- One of two side plates that hold a camera on a post and let its tilt be set by hand.
- Datum: middle of the plate's foot, x aft, y up.
- The foot is welded to the edge of a base plate, 36 mm long and 4.8 mm thick.
- The camera's mount is 48 mm wide and fits between the two cheeks. It tilts on an M8 bolt at x −11.2, y 51.2.
- A 6 mm pin in the mount, 18 mm from that bolt, must stop the tilt at 10° either way. At mid-tilt it lies 54° above the aft direction.
- Tightening the bolt must hold the tilt. The camera unit weighs about 1.4 kg.
- Sea water; a cable hangs nearby.
- Needed: 80 a year.

The bolt has to draw both cheeks on to the mount, so they must bend a little yet carry the camera. Sheet of 3 mm does both, and in 316 it welds to the stainless base and needs no coating.

The bolt's hole is 8.4 mm. Round it runs a curved slot, 6.5 mm wide on an 18 mm radius, in which the pin travels. Its centreline spans 9.2° to each side; the pin's 0.25 mm of side clearance adds the last 0.8°, and so it stops at 10°.

The foot is 40 mm wide, a little longer than the base's edge, which leaves room for the weld. From there the outline leans toward the bolt and follows the slot, with at least 5 mm of metal round it.

All of this is one flat profile, hole and slot included, so it is cut in one go. Tumbling takes the edges off, for the cable's sake.

CAD program (OpenSCAD, mm):

```openscad
// Yoke cheek.

$fn = 96;

T3 = 3.04;
CAMERA_AT = [-380, 742];
CAMERA_DIP = 54;
TILT_AT = 30;
TILT_DROP = 46;
TILT_PIN = 18;
TILT_PIN_D = 6;
TILT_RANGE = 10;
STAND_Y = -314;
YOKE_Z = 688;
YOKE_W = 40;

function polar(r, angle) = r * [cos(angle), sin(angle)];
function unit(v) = v / norm(v);
function xy(p) = [p[0], p[1]];

TILT_CENTRE = CAMERA_AT + polar(TILT_AT, CAMERA_DIP) + polar(TILT_DROP, CAMERA_DIP - 90);
YOKE_TILT = TILT_CENTRE - [STAND_Y, YOKE_Z];

function beside(along, across) =
    YOKE_TILT + polar(along, CAMERA_DIP) + polar(across, CAMERA_DIP + 90);

// A convex polygon; the third number rounds that corner.
module outline(points) {
    n = len(points);
    hull()
        for (i = [0 : n - 1]) {
            p = xy(points[i]);
            r = points[i][2];
            u = unit(xy(points[(i + n - 1) % n]) - p);
            v = unit(xy(points[(i + 1) % n]) - p);
            translate(p + (u + v) * r / abs(cross(u, v)))
                circle(r);
        }
}

// A slot of width d along an arc about the origin.
module slot_arc(r, start, size, d, steps = 24) {
    polygon([
        for (i = [0 : steps]) polar(r + d / 2, start + size * i / steps),
        for (i = [steps : -1 : 0]) polar(r - d / 2, start + size * i / steps)
    ]);
    for (angle = [start, start + size])
        rotate(angle)
            translate([r, 0])
                circle(d = d);
}

// A cheek of the camera's yoke: the tilt bolt's hole, and a slot that ends the tilt.
module cheek_sketch() {
    difference() {
        outline([
            [-YOKE_W / 2, 0, 2],
            [YOKE_W / 2, 0, 2],
            concat(beside(TILT_PIN + 9, -14), 6),
            concat(beside(TILT_PIN + 9, 12), 6),
            concat(beside(-10, 10), 10)
        ]);
        translate(YOKE_TILT) {
            circle(4.2);
            slot_arc(TILT_PIN, CAMERA_DIP - TILT_RANGE + 0.8, 2 * TILT_RANGE - 1.6, TILT_PIN_D + 0.5);
        }
    }
}

linear_extrude(T3)
    cheek_sketch();
```
